Fourteen track rollers per machine, 840 a year, each need a housing for their bearings. Measure along the axle from the housing's middle.

Two taper roller bearings, 30 × 62 × 21.25, sit back to back, the backs of their cups 13.75 each side. Behind each cup come shims, 1.5 nominal, and a hard washer of 3, both 61.75 across to slip through the cups' seats; they need a stop that takes 20 kN toward the middle. Seals 45 × 62 × 7 close the ends. The wheels' inner faces turn at 45 each side.

Ten housings are welded to a flat tube face 39 from the axis. The other four are welded into round recesses, 80 across, in the ends of 20 mm plates. The track's horns pass as near as 46 from the axis on the other side.

One wheel may carry 17 kN, 75 from the middle, which puts 31 kN on the nearer bearing. It runs in mud, and the bearings must line up after welding.

Welding pulls a housing out of round, so the seats have to be finished afterwards. That rules out an inner shoulder: a plain through bore lets one tool cut both seats in a single pass, in line. Two grooves for 62 mm bore circlips are the stops instead.

The grooves are 65 across and 2.15 wide, with inner flanks 7.25 from the middle. The 20 kN thrust bears on a ring 1.5 mm deep, about 300 mm², which is 67 MPa.

The body is turned from S355 bar, which welds well. It is 80 across, to fit the recesses, which leaves 9 mm of wall and 6 mm to the horns. At 86 long it has 2 mm clear of each wheel. A milled flat 39 from the axis lies against the tube.

The bore is 61.96, a press fit for cups and seals, with 1 mm lead-ins at both ends.

CAD program (build123d, mm):

```python
"""Roller housing."""

from build123d import *

ROLLER_BEARING = (30, 62, 21.25, 20, 17)  # 32206: bore, outside, width over all, of the cone and of the cup
ROLLER_CLIP = (65, 2, 2.15, 5.5)  # DIN 472: groove diameter, thickness, groove width, ring width
SUPPORT_T, SHIM_T = 3, 1.5  # on each circlip lies a hard support washer, and on that the shims that set the end play
HOUSING_D, HOUSING_L, HOUSING_FLAT = 80, 86, 39
COLLAR_L = 30
WHEEL_Y = COLLAR_L / 2 + ROLLER_BEARING[3]  # the wheel's hub bears on the cone here
ROLLER_CUP_Y = WHEEL_Y - ROLLER_BEARING[2]  # the cup on its shims here
ROLLER_CLIP_Y = ROLLER_CUP_Y - SHIM_T - SUPPORT_T  # and the support washer on its circlip here
LEAD_IN = 1
CUP_TIGHT = 0.04  # seats of the taper bearings' cups, P7
CUT = Mode.SUBTRACT


def block(xs, ys, zs, radius=0, along=None, mode=Mode.ADD):
    """A box between limits, in the part that is being built; all its edges are rounded, or those along one axis."""
    box = Solid.make_box(xs[1] - xs[0], ys[1] - ys[0], zs[1] - zs[0], Plane((xs[0], ys[0], zs[0])))
    add(box.fillet(radius, box.edges().filter_by(along) if along else box.edges()) if radius else box, mode=mode)


def outline(corners, radius=0):
    """A sketch through the corners, all rounded alike."""
    with BuildSketch() as sketch:
        with BuildLine():
            Polyline(*corners, close=True)
        make_face()
        if radius:
            fillet(sketch.vertices(), radius)
    return sketch.sketch


def turned(profile):
    """A piece turned about z from the corners (radius, z) of its half section."""
    with BuildPart() as part:
        revolve(Plane.XZ * outline(profile), Axis.Z)
    return part.part


def both_ends(half):
    """A half section that is given for z > 0, completed by its mirror image."""
    return half + [(r, -z) for r, z in reversed(half)]


def span(size):
    return -size / 2, size / 2


def clip_flanks(clip, face):
    """Flanks of the groove for a circlip whose outer face lies here. The bearing's thrust holds it on the inner one."""
    return face - clip[1], face - clip[1] + clip[2]


def clip_groove(bore, clip, face):
    """Corners of the circlip groove behind a bearing's cup, from the middle of the bore outward."""
    inner, outer = clip_flanks(clip, face)
    return [(bore / 2, inner), (clip[0] / 2, inner), (clip[0] / 2, outer), (bore / 2, outer)]


# Bored once it is welded to its beam or rocker; the flat lies against the beam
bore, outer, end = ROLLER_BEARING[1] - CUP_TIGHT, HOUSING_D / 2, HOUSING_L / 2
with BuildPart() as housing:
    add(turned(both_ends(clip_groove(bore, ROLLER_CLIP, ROLLER_CLIP_Y) + [(bore / 2, end - LEAD_IN), (bore / 2 + LEAD_IN, end), (outer - 0.5, end), (outer, end - 0.5)])))
    block(span(HOUSING_D), (HOUSING_FLAT, HOUSING_D), span(2 * HOUSING_L), mode=CUT)

result = housing.part
```
